This part gives a welding robot's torch cable a closed way through the forearm joint, apart from the drive's belt and leads.

Measure back from the stop shoulder in the forearm's plastic bush. The bush has a 32.9 mm bore, 16 mm long, and grips the part, which turns with it by ±150°. At the rear, a fixed funnel has a running bore of 33.8 mm from 216 to 224 mm, then a shoulder. Between 57 and 124 mm a sleeve of 42 mm bore surrounds the part, and four 4 mm leads must fit in the gap; cable ties hold them on at about 50 and 130 mm.

The cable is 24 mm thick, and its 28 mm metal coupling has to be drawn through from the rear. It carries 350 A, so it gets warm, and a chafed sheath must not reach metal. 400 a year.

Coupling and leads set the diameters from inside and outside. A 30 mm bore passes the 28 mm coupling with 1 mm all round. A 33 mm outside leaves (42 − 33) / 2 = 4.5 mm for the 4 mm leads. That fixes the wall at 1.5 mm.

So thin a tube, held only near its ends, wants a stiff material that insulates and doesn't soften beside a warm cable. Rolled phenolic laminate does all three.

The 33 mm outside is a 0.1 mm press in the bush, and has 0.8 mm of play in the funnel, where it turns. The length of 223 mm overlaps the funnel's bore by 7 mm and stops 1 mm short of its shoulder, so the end doesn't rub.

There are no steps, holes or threads. The part is sawn to length from laminate tube and deburred, so that the coupling and cable don't catch. Stock tube can vary by more than the 0.1 mm press, and a thin one would be loose in the bush, so the tube is ordered with its outside ground to 33 mm, +0.05/0.

The part in OpenSCAD (millimetres):

```openscad
// Torch tube, along z: its front end, at the bush's stop shoulder, is at z = 312, and the rear is toward z = 0.

$fn = 96;

TORCH_TUBE_D = 33;
TORCH_TUBE_BORE = 30;
TORCH_TUBE_X0 = 88;
TORCH_TUBE_X1 = 312;

eps = 0.01;

module torch_tube() {
    z0 = TORCH_TUBE_X0 + 1;
    length = TORCH_TUBE_X1 - z0;

    translate([0, 0, z0])
        difference() {
            cylinder(d = TORCH_TUBE_D, h = length);
            translate([0, 0, -eps])
                cylinder(d = TORCH_TUBE_BORE, h = length + 2 * eps);
        }
}

torch_tube();
```
